Each drive wheel of an indoor service robot trails on a sprung arm. This part holds the arm's pivot on the robot's deck.

- The deck is a flat steel plate 4 mm thick. The pivot axis lies level, 15 mm above it.
- The arm is bolted to a steel sleeve of 15.95 mm, with 42.3 mm between the sleeve's head and the arm.
- The sleeve turns in two flanged plain bushes: 18 mm outside, 11 mm long under a flange 24 mm across and 1 mm thick. It needs 0.3 mm of end play.
- The wheel runs 51 mm to one side of the part's middle. It pushes up with 200 N at most and drives with 100 N.
- The arm swings about 5 degrees in all. The axis must stay square to the robot.
- Indoors, dry. 120 a year.

The sleeve fixes the width: 42.3 less two 1 mm flanges and 0.3 of play leaves 40 mm. One bush at each end puts their middles 29 mm apart. The wheel's offset makes 10.2 N m upward and 5.1 N m fore and aft. With half of each force added, a bush carries at most about 505 N. On 16 x 11 mm that is 2.9 MPa.

A plain block does this, so I saw it from 6061 flat bar, 46 mm long and 30 high. The bore then lies at mid-height, 15 mm above the deck, with 6 mm of metal over and under it. Drilling and reaming right through in one go keeps both bush seats in line; a 0.5 mm chamfer leads the bushes in. A sawn face or the bar's own skin can be 0.3 mm out, which would use up the end play and bind the arm. So the two faces that take the bush flanges are milled, square to the bore and 40 mm apart, +0/-0.1.

Four M4 countersunk screws pass down at 24 x 30 mm centres. Their cones centre the block and square it to the deck without dowels. Their holes leave 3.75 mm to the bore.

The part in OpenSCAD (millimetres):

```openscad
// Pivot block. Its countersunk screws square it to the deck.
//
// Drawn about its middle: the pivot axis is X, and the deck's top lies at z = -15.

$fn = 96;

PIVOT_BLOCK = [40, 46, 30];
PIVOT_BLOCK_HOLES = [for (x = [12, -12], y = [15, -15]) [x, y]];
BUSH = [16, 18, 12];
SCREW = 4;
CLEAR = 4.5;
CHAMFER = 0.5;
eps = 0.01;

// A countersunk hole down from z = 0.
module countersunk(size, grip) {
    rim = 1.12 * size;
    shank = CLEAR / 2;
    rotate_extrude()
        polygon([
            [0, -grip], [shank, -grip], [shank, shank - rim],
            [rim, 0], [rim, 2], [0, 2]
        ]);
}

// A hole along X, chamfered at both ends.
module cross_hole(d, length) {
    r = d / 2;
    end = length / 2;
    rotate([0, 90, 0])
        rotate_extrude()
            polygon([
                [0, -end - eps], [r + CHAMFER + eps, -end - eps],
                [r, -end + CHAMFER], [r, end - CHAMFER],
                [r + CHAMFER + eps, end + eps], [0, end + eps]
            ]);
}

difference() {
    cube(PIVOT_BLOCK, center = true);
    cross_hole(BUSH[1], PIVOT_BLOCK[0]);
    for (p = PIVOT_BLOCK_HOLES)
        translate([p[0], p[1], PIVOT_BLOCK[2] / 2])
            countersunk(SCREW, PIVOT_BLOCK[2] + 1);
}
```
